A seam probe hangs from an upright post at the end of a welding arm. The post needs a fixing to the arm's horizontal rod that can be slackened with a key to set height and angle.

Datum: the rod's axis, z up; x is measured along the rod from a point 12 mm inside its free end, minus x outward.

- Rod: 21.96 mm, ending at x -12.
- Post: 21.96 mm, upright, in the rod's own vertical plane. It must slide past the rod's end without touching it.
- A neighbour on the rod begins at x 13.
- The probe's top comes up to z -26.
- Weight of probe and post: 5 N. The cable tugs a little.
- Rod and post are set separately: moving one must not free the other.
- Spatter and dust; 150 a year.

Two separate settings need two slit bores, each with its own screw. I mill both in one L-shaped piece of 6061, hard anodised.

The leg round the rod is 24 mm wide, x -12 to 12. It ends flush with the rod and leaves 1 mm to the neighbour. The post's axis is at x -25, so its surface passes 2 mm outside the rod's end.

The arm that holds the post lies above the rod, z 20 to 52, and gives it 32 mm of grip. The leg ends at z -26, where the probe's top may come.

Each bore has a 1.5 mm slit to an outer edge and an M6 screw across it, at z -18.5 below the rod and x -44 outside the post. Heads are sunk 6 mm, and the far half is threaded, so no nut is needed. The load is small; the section is set by the bores and screws. The depth is 32 mm, with 5 mm beside each bore.

The part in CadQuery (millimetres):

```python
"""Probe clamp."""

import cadquery as cq

CLEAR = {2.5: 2.9, 3: 3.4, 4: 4.5, 5: 5.5, 6: 6.6, 8: 9}  # ISO 273 medium
COUNTERBORE = {3: 6.5, 4: 8, 5: 10, 6: 11, 8: 14}
LEAD_IN = 0.5
SLIT = 1.5
ROD_D = 22
POST_X = -25
PROBE_CLAMP_SCREWS, PROBE_CLAMP_T, PROBE_CLAMP_LEG, PROBE_CLAMP_ARM = [(0, -18.5), (-44, 36)], 32, (-12, 12), (20, 52)

half, (low, high), (left, right) = PROBE_CLAMP_T / 2, PROBE_CLAMP_ARM, PROBE_CLAMP_LEG

clamp = (
    cq.Workplane("XZ")
    .polyline([(right, -26), (right, high), (-52, high), (-52, low), (left, low), (left, -26)])
    .close()
    .extrude(half, both=True)
)
clamp = clamp.edges("|Y").edges("<Z").fillet(2)
clamp = clamp.edges("|Y").edges(">Z").edges(">X").fillet(10)
clamp = clamp.edges("|Y").edges("<X").fillet(3)

# Rod bore with a lead-in, and post bore
clamp = (
    clamp.copyWorkplane(cq.Workplane("YZ", origin=(right, 0, 0)))
    .pushPoints([(0, 0)])
    .cskHole(ROD_D, ROD_D + 2 * LEAD_IN, 90, depth=right - left)
)
clamp = (
    clamp.copyWorkplane(cq.Workplane("XY", origin=(0, 0, high)))
    .pushPoints([(POST_X, 0)])
    .hole(ROD_D, high - low)
)

# Clamping screws: clearance and head on one side of the slit, 6 mm holes on the other
screw_face = cq.Workplane("XZ", origin=(0, -half, 0))
clamp = clamp.copyWorkplane(screw_face).pushPoints(PROBE_CLAMP_SCREWS).hole(6, PROBE_CLAMP_T)
clamp = (
    clamp.copyWorkplane(screw_face)
    .pushPoints(PROBE_CLAMP_SCREWS)
    .cboreHole(CLEAR[6], COUNTERBORE[6], 6, depth=half)
)

# Slits
leg_slit = cq.Workplane("XY").box(right - left, SLIT, 26, centered=False).translate((left, -SLIT / 2, -26))
arm_slit = cq.Workplane("XY").box(POST_X + 52, SLIT, high - low, centered=False).translate((-52, -SLIT / 2, low))

result = clamp.cut(leg_slit).cut(arm_slit)
```
